Design the flexible blade that flicks dirt off hard floors in a robot vacuum cleaner. Two sit on each brush roller. Radii are from the roller's axis, lengths from the blade's middle.

- The axis is 17 mm above the floor; the roller turns at 1,100 rpm.
- The roller's core has a channel for the blade. Its floor is at radius 9.9 mm, 20 degrees wide; at the core's surface, radius 11 mm, it is 37 degrees wide. It twists by 100 degrees in 150 mm, as a left-hand helix. The core is 155 mm long.
- Two fixed steel wires, 1.2 mm thick, cross below the roller at +26 and -25.3 mm, and come within 11.7 mm of the axis.
- The blade must survive grit, household cleaners and bending at every turn, and be bonded in for life.
- 40,000 a year.

Constant bending and greasy kitchen dirt call for nitrile rubber, pressed in a mould that follows the twist. The blade is then made in its final shape and doesn't strain the bond.

The foot fills the channel with about 0.03 mm for glue. It is 3.4 mm wide at the bottom and 6.9 mm at the core's surface, so it has plenty of bonding area. Above it the blade narrows quickly to a fin, 1.7 mm thick at radius 12.9 mm and 1.0 mm at the tip. It therefore bends along the fin and not at the bond. The strain is highest at the fin's root, where a sharp inside corner on each face would start cracks. Both corners are therefore rounded by 1 mm, and the curve runs out into the fin at radius 12.9 mm.

The tip is at radius 16.9 mm, 0.1 mm above a hard floor. Because of the twist it passes over the floor a little at a time, which avoids a thump at each half turn.

Two notches, 4.4 mm wide and cut down to radius 11.1 mm, let the wires pass with 1.6 mm at each side and 0.6 mm below.

The part in CadQuery (millimetres):

```python
"""Roller blade. A thin fin on a wide foot, which is bonded into its channel. z is the roller's axis, and the blade's middle lies at z = 1; WIRE_Y counts from z = 0 the other way."""

import math
import cadquery as cq

ROLLER_Z = 17
CORE_D = 22
CORE_ENDS = (-76.5, 78.5)
TWIST = 100
CHANNEL_R = 9.9
FLANK = 8.5
BLADE_FOOT = 10
WIRE_Y = (-27, 24.3)
WIRE_NOTCH = 4.4
ROOT_R = 1  # rounds the inside corners between foot and fin, where the blade bends most


def polar(r, angle):
    return r * math.cos(math.radians(angle)), r * math.sin(math.radians(angle))


HELIX_L = 150
HELIX_START = sum(CORE_ENDS) / 2 - HELIX_L / 2


def channel(half, gap=0.0):
    """The corners (radius, angle) of one side of a channel in the core, or of the foot that lies in it with that gap."""
    return [(CORE_D / 2, half + FLANK - 10 * gap), (CHANNEL_R + gap, half - 2 * gap)]


outer, inner = channel(BLADE_FOOT, 0.03)
fin = [(CORE_D / 2 + 1.5, 4), (ROLLER_Z - 0.1, 1.7)]
r, w = CORE_D / 2 + 0.1, WIRE_NOTCH / 2

profile = (
    cq.Workplane("XY", origin=(0, 0, HELIX_START))
    .moveTo(*polar(outer[0], -outer[1]))
    .lineTo(*polar(fin[0][0], -fin[0][1]))
    .lineTo(*polar(fin[1][0], -fin[1][1]))
    .lineTo(*polar(*fin[1]))
    .lineTo(*polar(*fin[0]))
    .lineTo(*polar(*outer))
    .lineTo(*polar(*inner))
    .threePointArc(polar(inner[0], 0), polar(inner[0], -inner[1]))
    .close()
)
section = cq.Face.makeFromWires(profile.val())
section = section.fillet2D(ROOT_R, cq.Workplane(obj=section).vertices(">>X[-2]").vals())

# The section turns as it goes along the roller
blade = (
    cq.Workplane("XY", origin=(0, 0, HELIX_START))
    .add(section)
    .twistExtrude(HELIX_L, -TWIST, combine=False)
    .rotate((0, 0, 0), (0, 0, 1), TWIST / 2)
)

for y in WIRE_Y:
    notch = cq.Workplane("XY", origin=(0, 0, -y - w)).circle(20).circle(r).extrude(WIRE_NOTCH)
    blade = blade.cut(notch)

result = blade
```
